A drone's plastic tank hangs by four moulded lugs. Something has to spread the load under each lug, where two M4 bolts come through from above.

Datum: midway between the bolts, on the lug's underside. The bolts are 28 mm apart and run in 6.6 mm tunnels through 24 mm of hollow HDPE lug. The flat there is about 14 mm wide and 42 mm long, with the bolts on its middle line; beyond it the plastic curves. With a full tank the most loaded lug carries about 120 N standing still, and 230 N when the rotors pull their hardest. The tank can be 0.8 mm out in any direction. M4 lock nuts go on from below, drawn up only snug, without preload. HDPE creeps, so keep the pressure on it low for years. Pesticide and fertiliser drip on it. 2,400 a year, please, and cheap.

Loose washers would be the cheapest answer. But a 9 mm washer over a 6.6 mm tunnel bears on only 29 mm², and 115 N a bolt makes 3.9 MPa, which HDPE creeps away from.

One plate under both bolts, 12 x 38 mm, bears on about 370 mm². At 230 N that is 0.6 MPa. This holds only while the nuts are no more than snug: 1 kN of preload in each bolt would add 5.4 MPa. It stays on the flat with its 4 mm corners clear of the curves. The plate is 2.66 mm stainless 304, laser-cut, tumbled and passivated, so it needs no coating that drips could lift. Between the bolts it bends by about 6 N/mm x 28² / 8 = 590 N mm, or 42 MPa, so it stays flat.

The holes are 4.5 mm. The tunnels give the bolts room for the tank's 0.8 mm, and the plate simply slides with them on the lug.

The part in CadQuery (millimetres):

```python
"""Tank hanger. A rear one carries 120 N with a full tank, which is 0.3 MPa on the lug and under 3 MPa in the wall round it."""

import cadquery as cq

FOOT_SCREW = (-30, 14)
HANGER_SIZE = (12, 38, 2.66)
HANGER_ROUND = 4
HANGER_BOLT = 4.5

HANGER_HOLES = [(0, s * FOOT_SCREW[1]) for s in (-1, 1)]

result = (
    cq.Workplane("XY")
    .box(*HANGER_SIZE, centered=(True, True, False))
    .edges("|Z")
    .fillet(HANGER_ROUND)
    .faces(">Z")
    .workplane(origin=(0, 0, 0))
    .pushPoints(HANGER_HOLES)
    .hole(HANGER_BOLT)
)
```
